The friction screw of a monitor arm lies open in a bore at the top of its root. Something has to cover it and keep dirt and disinfectant out. Heights are from the arm's axis, which the bore crosses squarely.

- Bore: 21 mm, with a slot 4.1 mm wide that runs out to 17 mm from the bore's axis, toward the mast.
- The root's outside is a 62 mm cylinder along the arm on the mast's side of the bore, and a 62 mm ball on the other, which passes into a 16° cone 8.5 mm out. The eye should see no step.
- In the bore: a spring, 20 mm across, up to 23.3 mm; on it the screw's head, 16 mm across, up to 27.3 mm. Neither may be touched.
- The cover comes off every few years to reset the friction.
- No load but a wiping hand. 120 a year.

The visible top is part cylinder, part ball and part cone, with a tongue to one side. That is slow to mill and costs nothing extra to print, so at 120 a year it is sintered in PA12 and painted like the root.

The plug is 20.2 mm across, 0.4 mm clear all round, and its tongue is 3.3 mm wide in the 4.1 mm slot. The tongue fills the slot and also sets the only way round in which the curved top fits.

A gap of 0.1 mm would be too small. A sintered part of this size can be 0.3 mm over, and paint adds up to 0.1 mm a side, so a plug of 20.8 mm could come out at 21.3 mm for a bore of 21. One of 20.2 mm comes out at 20.7 mm at most, and still goes in.

It starts at 23.8 mm, half a millimetre above the spring. A recess 17.5 mm across goes up to 27.7 mm and clears the screw's head by 0.4. That leaves 3.3 mm of roof in the middle and a skirt of 1.35 mm.

There is too little depth for a snap hook, so a bead of silicone holds and seals the cap. Nothing in the bore carries the cap, so tape across the top must hold it flush until the silicone has cured; otherwise it can sink 0.4 mm onto the screw's head.

The gap also lets the cap be taken off cleanly. No blade enters 0.1 mm, but with 0.4 mm all round, a thin blade can cut the silicone; where the plug comes out at its largest and leaves 0.15 mm, it takes a razor blade, 0.1 mm thick. The flush top gives no grip, so the roof has a 2.5 mm hole through its middle, closed with silicone: an M3 screw turned into it cuts its own thread and pulls the cap out.

The model, in build123d:

```python
"""Fork cap. It hides the shoulder screw and follows the root's outline; a bead of silicone holds it."""

import math
from build123d import *

DOWN = (Align.CENTER, Align.CENTER, Align.MAX)
PX = (1, 0, 0)
PZ = (0, 0, 1)


def polar(r, *angles):
    return [(r * math.cos(math.radians(a)), r * math.sin(math.radians(a))) for a in angles]


def facing(point, way, x=None):
    """A place at point whose z points along way."""
    return Location(Plane(origin=point, x_dir=x, z_dir=way))


def on(points, z, way=PZ):
    """Places on the level z."""
    return [facing((x, y, z), way, PX) for x, y in points]


FORK_SPRING = (1.1, 1.21)
FORK_D = 62
FORK_BACK = -53
FORK_END = 30
FORK_GAP = (-14, 14.2)
CONE_ANGLE = 16
PRESSURE_D = 21
PRESSURE_H = 7
SHOULDER_HEAD = (16, 4)
RING_PIN_L = 8
RING_PIN_SEAT = 4
RING_KEYWAY = 4.1
FORK_CAP_GAP = 0.4  # all round: for the scatter of sintering, for paint, and for a blade
FORK_CAP_PULL = 2.5  # an M3 screw cuts its thread in this hole, and pulls the cap out


def holes(places, d, depth):
    with Locations(*places):
        Cylinder(d / 2, depth, align=DOWN, mode=Mode.SUBTRACT)


def on_ball(angle):
    """x and radius on the knuckle's ball, so far from the arm's axis."""
    return polar(FORK_D / 2, angle)[0]


def on_cone(x):
    return x, (FORK_D / 2 - x * math.sin(math.radians(CONE_ANGLE))) / math.cos(math.radians(CONE_ANGLE))


CONE_START = on_ball(90 - CONE_ANGLE)
FORK_SEAT = PRESSURE_H - FORK_GAP[0]
FORK_HEAD_Z = FORK_SEAT + sum(FORK_SPRING)
RING_KEYWAY_END = RING_PIN_SEAT - RING_PIN_L - PRESSURE_D / 2 - 0.5


def fork_blank():
    r = FORK_D / 2
    with BuildPart() as blank:
        with BuildSketch():
            with BuildLine():
                Polyline(CONE_START, on_cone(FORK_END), (FORK_END, 0), (FORK_BACK, 0), (FORK_BACK, r - 0.5), (FORK_BACK + 0.5, r), (0, r))
                RadiusArc((0, r), CONE_START, r)
            make_face()
        revolve(axis=Axis.X)
    return blank.part.rotate(Axis.X, 45)


def keyway(clear=0):
    with BuildSketch(mode=Mode.PRIVATE) as slot:
        SlotCenterPoint((RING_KEYWAY_END / 2, 0), (RING_KEYWAY_END, 0), RING_KEYWAY - clear)
    return slot.sketch


head, high = SHOULDER_HEAD
with BuildPart() as cap:
    with BuildSketch(Plane.XY.offset(FORK_HEAD_Z + 0.5)):
        Circle(PRESSURE_D / 2 - FORK_CAP_GAP)
        add(keyway(2 * FORK_CAP_GAP))
    extrude(amount=FORK_D)
    add(fork_blank(), mode=Mode.INTERSECT)
    holes(on([(0, 0)], FORK_HEAD_Z + high + 0.4), head + 1.5, 2 * high)
    holes(on([(0, 0)], FORK_D), FORK_CAP_PULL, FORK_D)

result = cap.part
```
